- Trails behind a two-wheeled rover: it stops the body turning over when the motors push, and the crew hauls the robot up by it.
- Datum: middle of the axle; y rearward, z up, mm. Ground at z -87.5; wheels reach back to y 87.5.
- Fixing: four M3 screws at x ±9, z ±11.2, on metal spacers that end at y 25.2.
- Room: 28 wide between two racks from y 25.2 to 65; a USB hub above, from y 39, its underside at z -7. A circuit board stands over the root, from y 32 to 33.6, its lower edge at z 15.
- Line: 1.6 steel on a thimble 8 across and 2.6 wide.
- Also carries a cable repeater, 40 x 18 x 11, on two 2.5 ties, and a cord clip with an M5 screw.
- Loads: 300 N on the line from any side; 1 N m from the motors at their current limit.
- It drags over sharp rims. Two a year.

Dragging and hauling meet at the tip, so the line's eye and the skid are one piece. I mill it from 6061 flat bar from both sides, tumble it to break the edges and anodise it.

The eye stands at y 163, well behind the wheels, where the motors' 1 N m is about 6 N on the ground. The blade slopes down at 25 degrees, clear of the hub. Its underside runs straight into a round tip of 8 mm radius, so no heel catches on a rim.

Sideways is the blade's weak direction. It is 10 mm thick and deepens from 9.5 mm near the tip to 19 near the root, where 300 N x 146 mm gives 138 MPa; the alloy bears 240. The root block is 25 x 29 x 7 mm and fits between the racks. At 30 mm high, its top would touch the circuit board's lower edge at z 15, with no gap over the last 0.2 mm of its depth. At 29 it ends at z 14.5, 0.5 mm below the board.

Round the 7 mm eye the blade thins to 4 mm for the thimble, but the skid below keeps its full width. Two holes take the ties, and a thread the clip's screw.

The model, in CadQuery:

```python
"""Tail. 300 N on the eye from any side is 170 MPa at most, where the alloy bears 240.
The origin is the middle of the eye, 163 behind the axle and 79.5 below it: x runs down along the tail, y up from it, z along the axle."""

import math
import cadquery as cq

AXLE_H = 87.5
SIDES = (-1, 1)
M3_CLEAR = 3.4
M5 = (5, 4.2)
PORT_Z = 11.2
TAIL_SCREW_X = 9
TAIL_HOLES = [(s * TAIL_SCREW_X, t * PORT_Z) for s in SIDES for t in SIDES]
BAR_DEEP = 35
BAR_FRONT = -10
BAR_PLAY = 0.2
BACK_Y = BAR_FRONT + BAR_DEEP + BAR_PLAY
ROOT_W, ROOT_H, ROOT_T, RIB_AT = 25, 29, 7, (38, -9)  # the root's top stays 0.5 below the circuit board
TAIL_T, TAIL_SLOPE, TAIL_END, TAIL_TIP_R, TAIL_NECK, TAIL_CORNER = 10, 25, 163, 8, 9.5, 5.5
EYE_D = 7
EYE_T = 4
CLIP_AT, CLIP_SCREW_Y = -26, -1.8  # along the tail from its eye, and above it
BOOSTER_W = 18
BOOSTER_Y = 7
TAIL_TIE_AT = (-87, -65)
TAIL_TIE_HOLE = 3.4
ROOT_Y = BACK_Y + ROOT_T


def polar(r, degrees):
    return r * math.cos(math.radians(degrees)), r * math.sin(math.radians(degrees))


def in_tail(y, z):
    """A point of the side view as the tail has it: from its eye."""
    y, z, (c, s) = y - TAIL_END, z + AXLE_H - TAIL_TIP_R, polar(1, TAIL_SLOPE)
    return y * c - z * s, y * s + z * c


def tail_blade():
    """The underside runs straight into the round tip, so that no heel catches on a rim."""
    c, s = polar(1, TAIL_SLOPE)
    heel = ((BACK_Y - TAIL_END + TAIL_TIP_R * s) / c, -TAIL_TIP_R)
    rib = in_tail(*RIB_AT)
    side = cq.Workplane("XY", origin=(0, 0, -TAIL_T / 2))
    points = [heel, (0, -TAIL_TIP_R), (0, TAIL_NECK - TAIL_TIP_R), rib, in_tail(ROOT_Y, ROOT_H / 2), in_tail(BACK_Y, ROOT_H / 2)]
    return (
        side.polyline(points).close().extrude(TAIL_T)
        .union(side.circle(TAIL_TIP_R).extrude(TAIL_T))
        .edges("|Z")
        .edges(cq.selectors.BoxSelector((rib[0] - 1, 0.1, -1), (-0.1, rib[1] + 1, 1)))
        .fillet(TAIL_CORNER)
    )


def tail_root():
    corners = [in_tail(y, t * ROOT_H / 2) for y, t in ((BACK_Y, -1), (ROOT_Y, -1), (ROOT_Y, 1), (BACK_Y, 1))]
    return cq.Workplane("XY", origin=(0, 0, -ROOT_W / 2)).polyline(corners).close().extrude(ROOT_W)


def eye_cut():
    """Where the tip is thinned for the thimble; the skid under it keeps its whole width."""
    return (
        cq.Workplane("XY")
        .box(4 * TAIL_TIP_R, 3 * TAIL_TIP_R + EYE_D / 2, TAIL_T)
        .edges("|Z")
        .fillet(TAIL_CORNER)
        .translate((TAIL_TIP_R, (3 * TAIL_TIP_R - EYE_D / 2) / 2, 0))
    )


TAIL_TIE_Y = BOOSTER_Y - BOOSTER_W / 2 - 0.5

tail = tail_blade().union(tail_root())
for s in SIDES:
    tail = tail.cut(eye_cut().translate((0, 0, s * (EYE_T + TAIL_T) / 2)))

flank = cq.Workplane("XY", origin=(0, 0, ROOT_W / 2))
tail = tail.copyWorkplane(flank).pushPoints([(0, 0)]).hole(EYE_D)
tail = tail.copyWorkplane(flank).pushPoints([(CLIP_AT, CLIP_SCREW_Y)]).hole(M5[0])
tail = tail.copyWorkplane(flank).pushPoints([(x, TAIL_TIE_Y) for x in TAIL_TIE_AT]).hole(TAIL_TIE_HOLE)

root_face = cq.Workplane(cq.Plane(origin=(*in_tail(ROOT_Y, 0), 0), xDir=(0, 0, -1), normal=(*polar(1, TAIL_SLOPE), 0)))
tail = tail.copyWorkplane(root_face).pushPoints(TAIL_HOLES).hole(M3_CLEAR, ROOT_T)

result = tail
```
